This part closes the top of a sealed 1,200 V power switch and keeps its two sides apart. Heights are from the face that rests on the lower cuff.

- Cuff: Kovar, 0.35 mm thick, flange hole 31.7 mm. It must centre this part. A steel tube ends 1.2 mm below the datum.
- Top: a copper tube, 13 mm foot, passes through the centre. A Kovar cup round it has a flange 22.5 mm across, fixed only outside 18.5 mm; further in it must flex freely.
- Trigger tube: 3 mm outside, upright at radius 14.3. A thin wire comes from the centre at height 4.1 and is threaded blind into it.
- Surface path outside, cuff to cup: at least 14 mm.
- All three joints gas-tight, made in a furnace.
- A 41 mm ring spanner passes over it.
- 20,000 a year.

Furnace joints, damp air and voltage call for alumina: pressed, fired, ground, and metallised where it is brazed.

The surface path sets the size. At 35.5 mm across and 12.6 mm high, with a 0.8 mm rounded edge, it measures 11.8 + 1.3 + 5.7 = 18.8 mm to the cup. To the braze round the trigger tube it is only 11.8 + 1.26 + 1.05 = 14.1 mm. That tube is within a few volts of the cup, so the full voltage stands across this shorter path, and it sets the height: a body 11.3 mm high would give 12.8 mm, and miss the 14 mm by 1.2 mm. The roof rises with the body, so the designers of the cup and of both tubes are asked to set them 1.3 mm higher than on an 11.3 mm body, and to move the copper tube's cable crimp up as far.

A spigot 31.4 mm across and 0.5 mm high centres the piece in the cuff. The bore is 30 mm, under a roof 4 mm thick. A 13.3 mm hole centres the copper tube, and a recess 18.5 mm across and 0.8 mm deep leaves the cup's flange free.

The trigger tube stands in a socket 2 mm deep. Below it a funnel narrows from 3 to 1.2 mm, so the wire finds its way. All hollows open up or down, as pressing needs.

CAD program (FreeCAD, mm):

```python
"""Insulator. Its spigot centres it in the cuff, and its hole centres the cathode tube with the top cup."""

import FreeCAD as App
import Part
from FreeCAD import Vector

PLAY, WIDE_PLAY = 0.2, 0.3  # on the diameter: round the trigger tube, and round the copper tube
CERAMIC_D = 35.5
CERAMIC_H = 12.6  # leaves 14.1 mm of surface from the cuff to the braze round the trigger tube
CERAMIC_R = 0.8
CERAMIC_BORE, CERAMIC_ROOF = 30, 4
SPIGOT_D, SPIGOT_H, RECESS_D, RECESS_H = 31.4, 0.5, 18.5, 0.8
FOOT_D = 13
GATE_R = 14.3
GATE_D = 3
GATE_SOCKET, GATE_HOLE, GATE_HOLE_R = 2, 1.2, 13.8
FUNNEL_D, FUNNEL_R, FUNNEL_H = 3, 12.9, 1.6

roof = CERAMIC_H - CERAMIC_ROOF
ceramic = Part.makeCylinder(CERAMIC_D / 2, CERAMIC_H)
top_edge = [e for e in ceramic.Edges if abs(e.CenterOfMass.z - CERAMIC_H) < 1e-6]
ceramic = ceramic.makeFillet(CERAMIC_R, top_edge)

spigot = Part.makeCylinder(SPIGOT_D / 2, SPIGOT_H, Vector(0, 0, -SPIGOT_H))
ceramic = ceramic.fuse(spigot)
bore = Part.makeCylinder(CERAMIC_BORE / 2, roof + SPIGOT_H, Vector(0, 0, -SPIGOT_H))
ceramic = ceramic.cut(bore)

hole = Part.makeCylinder((FOOT_D + WIDE_PLAY) / 2, CERAMIC_ROOF, Vector(0, 0, roof))
recess = Part.makeCylinder(RECESS_D / 2, RECESS_H, Vector(0, 0, CERAMIC_H - RECESS_H))
ceramic = ceramic.cut(hole).cut(recess)

socket = Part.makeCylinder((GATE_D + PLAY) / 2, GATE_SOCKET, Vector(GATE_R, 0, CERAMIC_H - GATE_SOCKET))
ceramic = ceramic.cut(socket)

sections = []
for r, z, d in ((FUNNEL_R, roof, FUNNEL_D), (GATE_HOLE_R, roof + FUNNEL_H, GATE_HOLE), (GATE_HOLE_R, CERAMIC_H, GATE_HOLE)):
    sections.append(Part.Wire(Part.makeCircle(d / 2, Vector(r, 0, z))))  # a funnel leads the gate wire into its tube
funnel = Part.makeLoft(sections, True, True)
ceramic = ceramic.cut(funnel)

result = ceramic.removeSplitter()
Part.show(result)
```
